This case closes a greased gearbox in a robot's elbow; from the roll axis in its joint with a flat gear plate, as (right, up) in mm, it holds a 72 mm tapered cup at (0, 0), 41.5 to 53.5 ahead, a 20 mm needle cup at (0, 50.6), 42 to 54 ahead, and a 19 mm bearing at (32.3, 40.1), 42 to 48 ahead, round gears of 41.3, 28 and 28 mm radius and a motor pinion of 7.6 mm radius at (56, 15.7). The plate has 4 mm dowels at (−20, −72) and (81, 30), M5 threads at (−58, 30), (26, −70), (66, −32), (69, 50.5) and (33, 78.5), and M6 bolts passing at (−39, 54), (−57, −37) and (−39, −60); a seal carrier takes eight M4 screws on a 106 mm circle, the first 24° up from the right, 56 ahead. Preload parts the joint with 3.3 kN at up to 65 °C, 12 kg of equipment hangs on the left, and 1,500 are made yearly.

The case must keep three bearing seats in line with the plate, hold grease and stay light on the elbow. It is an A356 cup, open to the rear and gravity die cast, about 155 by 172 by 56 mm. Its front is 14 mm thick to hold the seats, and lies uppermost in the die, under the risers.

The bearing seats are bored, and two dowel holes and the joint face tie them to the plate. The tapered cup's seat is 71.94 mm. Warming by 45 °C opens an aluminium seat against steel by about 0.03 mm, so 0.06 mm of interference still grips. The needle cup has 0.03 mm; the small ball bearing slides.

The M5 and M6 screws pass through the full length from counterbores in front, so the gearbox is closed and mounted from outside. The left side is milled flat for a grease nipple, two outlet screws and three M5 threads for equipment.

The model, in build123d:

```python
"""J4 gear case. Origin on the roll axis in the joint face; x to the right, y up, z to the rear, so the case lies at negative z."""

import math
from functools import cache
from typing import NamedTuple
from build123d import *

PX = (1, 0, 0)
PY = (0, 1, 0)
PZ = (0, 0, 1)
NX = (-1, 0, 0)
NZ = (0, 0, -1)
HANGING = (Align.CENTER, Align.CENTER, Align.MAX)


class Holes(NamedTuple):
    """Equal holes: their mouths, the way out of the metal, "drill", "tap" or "ream", and a counterbore (d, depth)."""
    at: list
    out: tuple
    kind: str
    d: float
    depth: float
    through: bool = False
    seat: tuple = None
    fine: float = None

    @property
    def pitch(self):
        return self.fine or PITCH[self.d]


class Bore(NamedTuple):
    """A stepped bore: (diameter, depth from the mouth, is it a fit with a lead-in)."""
    at: tuple
    out: tuple
    steps: list


class Gear(NamedTuple):
    """Involute spur teeth, 20 degrees, between two heights of their piece."""
    module: float
    teeth: int
    z0: float
    z1: float

    @property
    def r(self):
        return self.module * self.teeth / 2

    @property
    def tip(self):
        return self.r + self.module


def polar(r, angle, centre=(0, 0)):
    return centre[0] + r * math.cos(math.radians(angle)), centre[1] + r * math.sin(math.radians(angle))


def spaced(count, first=0):
    return tuple(first + k * 360 / count for k in range(count))


def circle_of(centre, axis, pcd, angles):
    """Points of a bolt circle about the x, y or z direction."""
    x, y, z = centre
    flat = [polar(pcd / 2, a) for a in angles]
    return [{"x": (x, y + u, z + v), "y": (x + u, y, z + v), "z": (x + u, y + v, z)}[axis] for u, v in flat]


def oblong(u0, u1, v0, v1, r=0):
    return [(u0, v0, r), (u1, v0, r), (u1, v1, r), (u0, v1, r)]


PITCH = {3: 0.5, 4: 0.7, 5: 0.8, 6: 1, 8: 1.25, 10: 1.5, 12: 1.75, 16: 2}
CLEAR = {3: 3.4, 4: 4.5, 5: 5.5, 6: 6.6, 8: 9, 10: 11, 12: 13.5, 16: 18}
LEAD_IN = 0.5
NIP = 0.01     # the needle cup's seat is three times this smaller in diameter than the cup
DOWEL = 4
DOWEL_SLIP = 4.05
B698 = (8, 19, 6)
HK1412 = (14, 20, 12)
T32910 = (50, 72, 15, 12)
STOCK, COVER_STOCK = 3, 2  # on the machined faces of castings
CASE_FRONT = -56
CASE_FLOOR = -42
CASE_OUTLINE = [(-68, -48, 8), (-30, -80, 8), (30, -80, 8), (90, -22, 8), (90, 44, 8), (36, 86, 8), (-24, 86, 8), (-68, 35, 8)]
CASE_PAD, CASE_SIDE_X, CASE_CORED_R = oblong(-20, 16, 70, 92, 4), -65, 33
J4_PINION, J4_WHEEL, J4_SECOND = Gear(0.8, 17, 42.5, 50), Gear(0.8, 68, 0, 6), Gear(0.8, 17, -23, -7)
J4_COUNTER, J4_THIRD, J4_GEAR = Gear(0.8, 68, 0, 10), Gear(1.25, 17, -40.6, -22.1), Gear(1.25, 64, -2, 11.5)
SECOND_ANGLE, J4_MOTOR_ANGLE = -18, -46
THIRD_AT = (0, J4_GEAR.r + J4_THIRD.r)
SECOND_AT = polar(J4_COUNTER.r + J4_SECOND.r, SECOND_ANGLE, THIRD_AT)
J4_MOTOR_AT = polar(J4_WHEEL.r + J4_PINION.r, J4_MOTOR_ANGLE, SECOND_AT)
CASE_ROOM = [(0, 0, 52), (0, -20, 49), (36, -8, 32), (*J4_MOTOR_AT, 15), (*SECOND_AT, 30.5), (*THIRD_AT, 30.5)]
FRONT_CUP_NIP = 0.06
CASE_BORE = Bore((0, 0, CASE_FRONT), NZ, [(T32910[1] - FRONT_CUP_NIP, CASE_FLOOR - CASE_FRONT, True)])
CASE_SEATS = [Bore((*THIRD_AT, CASE_FLOOR), PZ, [(HK1412[1] - 3 * NIP, HK1412[2] + 0.2, True)]), Bore((*SECOND_AT, CASE_FLOOR), PZ, [(B698[1], B698[2], True), (B698[1] - 4, B698[2] + 1, False)])]
CASE_SCREWS, CASE_DOWELS = [(-58, 30), (26, -70), (66, -32), (69, 50.5), (33, 78.5)], [(-20, -72), (81, 30)]
CASE_HOLES = Holes([(*p, CASE_FRONT) for p in CASE_SCREWS], NZ, "drill", CLEAR[5], -CASE_FRONT, True, (9.5, 6))
CASE_DOWEL_HOLES, PLATE_DOWEL_HOLES = (Holes([(*p, 0) for p in CASE_DOWELS], out, "ream", d, 6) for out, d in ((PZ, DOWEL_SLIP), (NZ, DOWEL)))
CASE_BOLTS = [(-39, 54), (-57, -37), (-39, -60)]
CASE_BOLT_HOLES = Holes([(*p, CASE_FRONT) for p in CASE_BOLTS], NZ, "drill", CLEAR[6], -CASE_FRONT, True, (11, 6.5))
RETAINER_ANGLES, RETAINER_PCD = spaced(8, 24), 106
RETAINER_TAPS = Holes(circle_of((0, 0, CASE_FRONT), "z", RETAINER_PCD, RETAINER_ANGLES), NZ, "tap", 4, 8.5)
CASE_PLUG_TAPS = Holes([(CASE_SIDE_X, y, -21) for y in (21, -28)], NX, "tap", 6, 20, True)
CASE_NIPPLE_TAP = Holes([(CASE_SIDE_X, -7, -15)], NX, "tap", 6, 16, True, (12, 7))
CASE_USER_TAPS = Holes([(CASE_SIDE_X, y, z) for y, z in ((7, -21), (-18, -21), (-8, -29))], NX, "tap", 5, 8)


def along(point, way, spin=0):
    """The place at a point whose z axis runs that way, turned about it by spin."""
    across = PY if abs(way[0]) > 0.1 else PX
    return Location(Plane(origin=point, x_dir=across, z_dir=way)) * Rot(0, 0, spin)


def outline(corners):
    """A face through corners (u, v) or (u, v, radius)."""
    points, arcs = [Vector(c[0], c[1]) for c in corners], []
    for k, p in enumerate(points):
        r = corners[k][2] if len(corners[k]) > 2 else 0
        a, b = (points[k - 1] - p).normalized(), (points[(k + 1) % len(points)] - p).normalized()
        half = math.acos(a.dot(b)) / 2
        arcs.append((p + a * r / math.tan(half), p + (a + b).normalized() * (r / math.sin(half) - r), p + b * r / math.tan(half)) if r else (p, p, p))
    return closed(arcs)


def wrapped(circles):
    """A face whose edge runs anticlockwise round circles (u, v, radius); a negative radius is a hollow."""
    normals = [math.degrees(math.atan2(b[1] - a[1], b[0] - a[0]) - math.acos((a[2] - b[2]) / math.dist(a[:2], b[:2]))) for a, b in zip(circles, circles[1:] + circles[:1])]
    arcs = []
    for k, (u, v, r) in enumerate(circles):
        sweep = (normals[k] - normals[k - 1]) % 360 - 360 * (r < 0)
        arcs.append([Vector(polar(r, normals[k - 1] + f * sweep, (u, v))) for f in (0, 0.5, 1)])
    return closed(arcs)


def closed(arcs):
    edges = []
    for (start, middle, end), following in zip(arcs, arcs[1:] + arcs[:1]):
        if (end - start).length > 1e-6:
            edges.append(Edge.make_three_point_arc(start, middle, end))
        if (following[0] - end).length > 1e-6:
            edges.append(Edge.make_line(end, following[0]))
    return Face(Wire(edges))


def prism(face, plane, height, draft=0, mode=Mode.ADD):
    """Extrudes a face from a plane; with draft it narrows as it goes."""
    way = plane.z_dir * math.copysign(1, height)
    placed = plane * face
    return extrude(placed if placed.normal_at().dot(way) > 0 else -placed, abs(height), taper=draft, mode=mode)


def block(x, y, z, mode=Mode.ADD):
    with Locations((sum(x) / 2, sum(y) / 2, sum(z) / 2)):
        Box(x[1] - x[0], y[1] - y[0], z[1] - z[0], mode=mode)


def chamfered(profile):
    """A turned profile (r, z) or (r, z, chamfer) with its chamfers drawn out."""
    points = []
    for k, (r, z, *chamfer_size) in enumerate(profile):
        for other in (profile[k - 1], profile[(k + 1) % len(profile)]) if chamfer_size else ():
            share = chamfer_size[0] / math.dist((r, z), other[:2])
            points.append((r + (other[0] - r) * share, z + (other[1] - z) * share))
        if not chamfer_size:
            points.append((r, z))
    return points


def turn(profile, place=Location(), mode=Mode.ADD):
    revolve(place * (Plane.XZ * outline(chamfered(profile))), Axis.Z.located(place), mode=mode)


def bore(*bores):
    for b in bores:
        profile, top = [(0, 0)], 0
        for d, depth, fit in b.steps:
            profile += ([(d / 2 + LEAD_IN, -top), (d / 2, -top - LEAD_IN)] if fit else [(d / 2, -top)]) + [(d / 2, -depth)]
            top = depth
        turn(profile + [(0, -top)], along(b.at, b.out), Mode.SUBTRACT)


def drilled_depth(holes):
    """How deep the first drill goes at its full diameter."""
    return holes.depth + (0 if holes.through or holes.kind == "drill" else 1 if holes.kind == "ream" else 2 * holes.pitch)


def first_drill(holes):
    return round(holes.d - holes.pitch + 0.001, 1) if holes.kind == "tap" else holes.d - 0.2 * (holes.kind == "ream")


def drill(*patterns):
    for holes in patterns:
        with Locations(*(along(p, holes.out) for p in holes.at)):
            Cylinder(holes.d / 2, holes.depth, align=HANGING, mode=Mode.SUBTRACT)
            if drilled_depth(holes) > holes.depth:
                Cylinder(first_drill(holes) / 2, drilled_depth(holes), align=HANGING, mode=Mode.SUBTRACT)
            if holes.seat:
                Cylinder(holes.seat[0] / 2, holes.seat[1], align=HANGING, mode=Mode.SUBTRACT)


def edges_at(part, axis, value):
    """The edges that lie in the plane at that coordinate."""
    k = "xyz".index(axis)
    return [e for e in part.edges() if all(abs(tuple(e @ t)[k] - value) < 1e-3 for t in (0, 0.3, 0.7))]


@cache
def gear_case_body():
    """As cast: a cup, open to the rear, with a plain pad on top."""
    rear, length = Plane.XY.offset(STOCK), CASE_FRONT - COVER_STOCK - STOCK
    with BuildPart() as body:
        prism(outline(CASE_OUTLINE), rear, length, 1.5)
        prism(outline(CASE_PAD), rear, length, 1.5)
        prism(wrapped(CASE_ROOM), rear, CASE_FLOOR - STOCK, 2, Mode.SUBTRACT)
        fillet(edges_at(body, "z", CASE_FLOOR), 3)
        turn([(0, CASE_FRONT - STOCK), (CASE_CORED_R + 1, CASE_FRONT - STOCK), (CASE_CORED_R, CASE_FLOOR), (0, CASE_FLOOR)], mode=Mode.SUBTRACT)
    return body.part


with BuildPart() as case:
    add(gear_case_body())
    block((CASE_SIDE_X, 100), (-100, 100), (CASE_FRONT, 0), Mode.INTERSECT)
    bore(CASE_BORE, *CASE_SEATS)
    drill(CASE_HOLES, CASE_BOLT_HOLES, CASE_DOWEL_HOLES, RETAINER_TAPS, CASE_PLUG_TAPS, CASE_NIPPLE_TAP, CASE_USER_TAPS)

result = case.part
```
